Motor leads on an underwater vehicle must be kept close to its side rods, out of the propellers' reach. Each holder grips a rod of 9.53 mm diameter and one rubber-jacketed lead of 4.5 mm that runs alongside it. It sits on a straight stretch 47 mm long, between a hand grip and a bend. Both rod and lead are already in place when it goes on, and a dealer must be able to free the lead by hand and put it back. It carries only the lead's own pull, in salt water and sun, and 12,000 are used a year.

Since neither rod nor lead has a free end, both seats must open sideways and snap. Acetal is springy and takes up little water. Sunlight makes the plain grade brittle, so the clip must be moulded in a black one, stabilised against ultraviolet. At 12,000 a year a small mould pays.

The rod seat is bored 9.29 mm, a little under the rod, so the clip grips and doesn't wander. Its mouth is 8.2 mm wide, so each arm springs out by about 0.65 mm as it passes the rod. The arms are 1.4 mm thick, and 0.9 mm at their tips.

On the far side the lead lies in a 4.6 mm hole, free to slide. It is pressed in through a 3.7 mm slot, which the soft jacket passes and then can't leave by itself. The centres are 8.6 mm apart, leaving 1.7 mm of plastic between the seats.

The whole shape is one outline, 6 mm wide. The mould parts in the middle and needs no slides.

CAD program (CadQuery, mm):

```python
"""Lead clip."""

import cadquery as cq

ROD_D = 9.525
LEAD_D = 4.5
CLIP_REACH = 8.6
CLIP_W = 6

lead_block = (
    cq.Workplane("XY")
    .box(LEAD_D + 2.6, LEAD_D + 2.8, CLIP_W)
    .edges("|Z")
    .fillet(1.5)
    .translate((CLIP_REACH, 0, 0))
)

clip = (
    cq.Workplane("XY", origin=(0, 0, -CLIP_W / 2))
    .circle(ROD_D / 2 + 1.3)
    .extrude(CLIP_W)
    .union(lead_block)
    .moveTo(CLIP_REACH, 0)
    .circle(LEAD_D / 2 + 0.05)
    .cutThruAll()
    .moveTo(CLIP_REACH + 6 / 2, 0)
    .rect(6, LEAD_D - 0.8)
    .cutThruAll()
    .moveTo(0, 0)
    .circle(ROD_D / 2 - 0.12)
    .cutThruAll()
    .moveTo(-9 / 2, 0)
    .rect(9, ROD_D - 1.3)
    .cutThruAll()
    .moveTo(-3.4 - 9 / 2, 0)
    .rect(9, 14)
    .cutThruAll()
)

result = clip
```
